The seal between a sample cup and its cover is yours. The cup's mouth is an oval of 177.8 x 137.2 mm, with both long sides dented to 50 mm from the centre; use that outline and the rim's top face as datum. The rim is a flat land 4.5 mm wide outside the outline. The cover's flange lies 3.6 mm above it when latched, and its skirt runs 1 mm inside the outline. The seal must stay on the cover when that is lifted off, and come off for washing.

The latch is a light wire clip that can spare only about 35 N for the whole seal. At speed the cover's weight presses much harder. Expect 2 to 40 °C in use, 121 °C steam between runs, and 1,200 pieces a year.

Thirty-five newtons round about 500 mm of rim rules out a flat ring: squeezing silicone of 2 MPa modulus by 18% over a 4.5 mm land would take about 800 N. I put a thin lip under a flat body instead, so that the clip bends the lip and does not crush the ring.

The body is 2.4 mm thick. The lip is 2 mm high and 1.1 mm wide and leans inward at 35°, so it always folds the same way. Together they are 4.4 mm in a 3.6 mm gap, a squeeze of 18%. At speed the heavier cover presses the lip flat and the body takes over.

The hole is 0.6 mm smaller than the skirt all round, so the ring is stretched on and stays with the cover. The outside is moulded 0.5 mm larger than the flange all round, and stands about 1.1 mm beyond it once the ring is stretched on. Silicone stands the steam, and the flat back gives the compression mould a simple parting face.

CAD program (build123d, mm):

```python
"""Gasket. Stretched over the cover's skirt. The clip bends its lip on the cup's rim; at speed the cover's weight presses it flat. Z = 0 lies 43.2 mm below the rim's top face."""

from functools import cache
from math import radians, tan
from build123d import *

MOUTH_L, MOUTH_W, END_R = 177.8, 137.2, 64
DENT_Y, DENT_HALF, DENT_ANGLE, DENT_ROOT, DENT_BLEND = 50, 22, 48, 10, 16
CUP_H = 157.7
CUP_FLOOR = -114.5
RIM_Z = CUP_FLOOR + CUP_H
LIP = 4.5
GASKET_GAP, GASKET_T, GASKET_GRIP, GASKET_PROUD = 3.6, 2.4, 0.6, 0.5
SEAL_ROOT, SEAL_W, SEAL_H, SEAL_LEAN = 3.7, 1.1, 2, 35  # the gasket's lip
SEAT_Z = RIM_Z + GASKET_GAP
SKIRT_GAP = 1


def slope(angle):
    return tan(radians(angle))


def drafted(outline, z0, z1, angle=0):
    """The outline at z0, drawn to z1 and narrowing by the angle."""
    with BuildPart() as body:
        extrude(Pos(0, 0, z0) * outline, abs(z1 - z0), dir=(0, 0, z1 - z0))
        if angle:
            draft(body.faces() - body.faces().filter_by(Axis.Z), Plane((0, 0, z0), z_dir=(0, 0, z1 - z0)), angle)
    return body.part


@cache
def oval(grow=0):
    """The mouth without its dents: four arcs."""
    x, rise = MOUTH_L / 2 - END_R, MOUTH_W / 2 - END_R
    y = (x**2 - rise**2) / (2 * rise)
    joint = Vector(x, 0) + Vector(x, y).normalized() * (END_R + grow)
    with BuildSketch() as shape:
        with BuildLine():
            for s in (1, -1):
                ThreePointArc((s * joint.X, -s * joint.Y), (s * (MOUTH_L / 2 + grow), 0), s * joint)
                ThreePointArc(s * joint, (0, s * (MOUTH_W / 2 + grow)), (-s * joint.X, s * joint.Y))
        make_face()
    return shape.sketch


@cache
def dented(grow=0):
    """The mouth with its two dents."""
    floor = DENT_Y + grow
    root = DENT_HALF - grow * slope(DENT_ANGLE / 2)
    with BuildSketch() as shape:
        add(oval(grow))
        for s in (1, -1):
            Polygon((-root, s * floor), (root, s * floor), (root + 40, s * (floor + 40 * slope(DENT_ANGLE))),
                    (-root - 40, s * (floor + 40 * slope(DENT_ANGLE))), align=None, mode=Mode.SUBTRACT)
        fillet(shape.vertices().sort_by(lambda v: abs(v.X))[4:8], DENT_BLEND + grow)
        fillet(shape.vertices().sort_by(lambda v: abs(v.X))[:4], DENT_ROOT - grow)
    return shape.sketch


root, tip = SEAT_Z - GASKET_T, SEAT_Z - GASKET_T - SEAL_H
with BuildPart() as gasket:
    with BuildSketch(Plane.XY.offset(SEAT_Z)):
        add(dented(LIP + GASKET_PROUD))
        add(dented(-SKIRT_GAP - GASKET_GRIP), mode=Mode.SUBTRACT)
    extrude(amount=-GASKET_T)
    add(drafted(dented(SEAL_ROOT), root, tip, SEAL_LEAN) - drafted(dented(SEAL_ROOT - SEAL_W), root, tip, SEAL_LEAN))

result = gasket.part
```
